A child picks up a 133 g walking toy by this piece, often while the legs are moving, and snaps it on without tools. Allow for a jerk of five times the weight, 6.5 N.

It stands on the toy's deck, astride the battery. The deck has two sockets, 12.3 mm either side of the centre line. Each is 4.1 mm long in the walking direction, 3.2 mm across and 8 mm deep, and opens below with a square edge.

An AA cell, up to 14.5 mm across, lies between them along the toy. To change it, the child lifts it over an end wall 13.5 mm above the deck and slides it out lengthwise, with your piece in place. The inner legs move 18.7 mm or more from the centre line. We make 200,000 a year, and the mould may have no slides.

I make it a round hoop, because it gives a finger something smooth to lift by and leaves the way along the toy open. Its underside is 30.5 mm above the deck. That leaves 17 mm over the end wall for a 14.5 mm cell.

The hoop is 3.5 mm thick, in ABS. Taken as a simple beam between the feet, 6.5 N × 24.6 mm / 4 is 40 N mm, or about 10 MPa.

Each foot has a collar that rests on the deck and a split tenon with a 0.5 mm barb on both sides. If the hoop is bent one way, the other barb still holds. The prongs are 1 mm thick and close by 0.45 mm each on the way in, at under 2% strain. The slit starts 2.2 mm below the collar, so the tenon is solid where a knock bends it most.

Everything lies symmetrically about one flat plane, so the mould parts there and needs no slide.

CAD program (build123d, mm):

```python
"""Handle."""

import functools
from build123d import *

PLAY = 0.2  # running play of moulded pivots
SLIP = 0.1  # play of seats that do not run
LEAD_IN = 0.3
PEG_D = 4
BARB_L = 1.6
ARM_Z = 13.5
HANDLE_D, HANDLE_Y, HANDLE_TOP, HANDLE_TOP_Y, HANDLE_KNEE_Z, HANDLE_BEND = 3.5, 12.3, 47.5, 9.5, 31, 4
HANDLE_FOOT_D, HANDLE_FOOT_H, HANDLE_FOOT_R = 5.2, 3, 0.7
TENON_W = 4
TENON_T = 3.1
TENON_L = 8
TENON_SLIT, TENON_NECK, TENON_BARB = 1.1, 2.2, 0.5  # the solid neck takes a knock on the hoop; the prongs go in at under 2% strain
DECK_TOP = ARM_Z
DOWN = (Align.CENTER, Align.CENTER, Align.MAX)


def slit(width, root, straight, end):
    """A slit along Y with a round root. It widens beyond z = straight, so that the tips beside it don't meet."""
    half = width / 2
    with BuildPart() as solid:
        with BuildSketch(Plane.XZ):
            with BuildLine():
                Polyline((half, root + half), (half, straight), (half + SLIP, end), (-half - SLIP, end), (-half, straight), (-half, root + half))
                ThreePointArc((-half, root + half), (0, root), (half, root + half))
            make_face()
        extrude(amount=PEG_D / 2 + PLAY, both=True)
    return solid.part


@functools.cache
def make_handle():
    """Lies in its XY plane. X runs across the toy from its centre line, Y points up, and the deck's top is at Y = 13.5."""
    foot, top = DECK_TOP + HANDLE_FOOT_H, HANDLE_TOP - HANDLE_D / 2
    side = [(HANDLE_Y, foot), (HANDLE_Y, HANDLE_KNEE_Z), (HANDLE_TOP_Y, top)]
    with BuildPart() as handle:
        with BuildLine() as path:
            FilletPolyline(*side, *((-x, y) for x, y in reversed(side)), radius=HANDLE_BEND)
        with BuildSketch(Plane(origin=(HANDLE_Y, foot, 0), x_dir=(0, 0, 1), z_dir=(0, 1, 0))):
            Circle(HANDLE_D / 2)
        sweep(path=path.line)
        with Locations(*(Plane(origin=(x, DECK_TOP, 0), x_dir=(1, 0, 0), z_dir=(0, -1, 0)) for x in (HANDLE_Y, -HANDLE_Y))):
            add(handle_foot())
    return handle.part


def handle_foot():
    """A collar on a split tenon along +Z. It has a square barb to each side, so that it holds however the hoop is bent"""
    half, catch = TENON_T / 2, TENON_L + SLIP
    end = catch + BARB_L
    with BuildPart() as foot:
        Cylinder(HANDLE_FOOT_D / 2, HANDLE_FOOT_H, align=DOWN)
        fillet(foot.edges().sort_by(Axis.Z)[0], HANDLE_FOOT_R)
        with BuildSketch(Plane.XZ):
            with BuildLine():
                Polyline((0, 0), (half, 0), (half, catch), (half + TENON_BARB, catch), (half + TENON_BARB, catch + LEAD_IN), (half - PLAY, end), (0, end), close=True)
            make_face()
            mirror(about=Plane.YZ)
        extrude(amount=TENON_W / 2, both=True)
        add(slit(TENON_SLIT, TENON_NECK, catch, end), mode=Mode.SUBTRACT)
    return foot.part


result = make_handle()
```
